A roller drives each gripper jaw, and this part connects the two. The jaw is aluminium, 36 mm high, with a 4 mm bore right through it. A pocket 12 mm high in the middle holds the roller: 4 mm bore, 11 mm long, hardened, turning about a third of a turn on every stroke.

The roller pushes with up to 564 N. The part has to come out with hand tools, since it is drawn and greased during service, at intervals of 1.5 million cycles or more. It must not work its way out in between. Nothing may stand more than 22.5 mm from the jaw's mid-height. 1,000 a year.

The pin is a shaft for the roller, so it is bearing steel 100Cr6, hardened to 58 HRC and ground to 3.97 mm. That leaves 0.03 mm in the 4 mm bores, and the pin slides out by hand. A manganese phosphate coat holds grease and prevents scuffing under the roller.

Taken as a single load in the middle of the 12 mm pocket, 564 N bends it with 564 × 12/4 = 1,692 N·mm. On this section that is 275 MPa, far below what the hard steel carries.

An E-clip at each end holds it. The clips sit in 3.2 mm grooves just outside the jaw, with about 0.3 mm of float in all, and come off with a screwdriver. The pin is 40 mm long, so 2 mm stands out at each side for the clips. One end is chamfered and the other domed.

The part in OpenSCAD (millimetres):

```openscad
// Jaw pin. One end is flat and chamfered, the other domed.

$fn = 96;

RUN = 0.03;  // off the jaw pins
EDGE = 0.3;  // broken edges and small lead-ins
JAW_T = 36;
PIN_D = 4;
PIN_L = 40;
PIN_DOME = 0.5;
PIN_FLOAT = 0.2;  // between the jaw and its two clips
CLIP_GROOVE_D = 3.2;
CLIP_GROOVE_W = 0.65;
CLIP_Z = (JAW_T + PIN_FLOAT) / 2;

r = (PIN_D - RUN) / 2;
end = PIN_L / 2;
dome_r = (r * r + PIN_DOME * PIN_DOME) / (2 * PIN_DOME);
dome_angle = asin(r / dome_r);
dome_steps = 16;

module pin_profile() {
    polygon(concat(
        [[0, -end], [r - EDGE, -end], [r, -end + EDGE]],
        [for (i = [dome_steps:-1:0])
            let (a = dome_angle * i / dome_steps)
            [dome_r * sin(a), end - dome_r + dome_r * cos(a)]]
    ));
}

rotate_extrude()
    difference() {
        pin_profile();
        for (side = [1, -1])
            translate([CLIP_GROOVE_D / 2, side * (CLIP_Z + CLIP_GROOVE_W / 2) - CLIP_GROOVE_W / 2])
                square([(PIN_D - CLIP_GROOVE_D) / 2, CLIP_GROOVE_W]);
    }
```
